- Passes the push of a hydraulic rod, 3.6 kN, to a bronze bush that swings 90° against it.
- Datum: the rod's shoulder. Behind it the rod is 17.92 mm thick; ahead of it runs a 13.95 mm journal. The shoulder's edge has a 0.5 mm chamfer.
- The bronze flange begins 4.1 mm ahead of the shoulder. It is 28 mm across, with a 14 mm bore chamfered by 0.5 mm.
- The part must stay on the rod when the bush is taken off.
- Works inside a greased tube with 120 mm bore.
- 150 needed a year.

The rod's shoulder is a narrow ring. Pressed straight on the bronze it would load it with about 75 MPa while turning. A steel collar takes the shoulder's pressure, about 69 MPa, and spreads it over the whole flange at 9 MPa. I turn it from 42CrMo4.

It is a cup, 28 mm across to match the flange. Its 4 mm floor lies between shoulder and bush, and leaves 0.1 mm of play. The hole in the floor is 14.2 mm, so it never touches the journal.

A 6 mm skirt grips the rod behind the shoulder. It is bored to 17.88 mm, a 0.04 mm press fit, so the collar stays fixed on the rod and the sliding takes place on the bronze.

The model, in OpenSCAD:

```openscad
// Thrust collar.

$fn = 96;

ROD_PLAY = 0.08;
PRESS = 0.04;
ROD_D = 18;
JOURNAL_D = 14;
THRUST_D = 28;
THRUST_FLOOR = 4;
THRUST_GRIP = 6;

edge = 0.3;

// spreads the rod's push over the bush's flange
module thrust_collar() {
    outer_r = THRUST_D / 2;
    grip_r = (ROD_D - ROD_PLAY - PRESS) / 2;
    journal_r = (JOURNAL_D + 0.2) / 2;

    rotate_extrude()
        polygon([
            // outside, upwards
            [outer_r - edge, -THRUST_GRIP],
            [outer_r, -THRUST_GRIP + edge],
            [outer_r, THRUST_FLOOR - edge],
            [outer_r - edge, THRUST_FLOOR],
            // journal bore, downwards
            [journal_r + edge, THRUST_FLOOR],
            [journal_r, THRUST_FLOOR - edge],
            [journal_r, edge],
            [journal_r + edge, 0],
            // rod socket, downwards
            [grip_r, 0],
            [grip_r, -THRUST_GRIP + edge],
            [grip_r + edge, -THRUST_GRIP],
        ]);
}

thrust_collar();
```
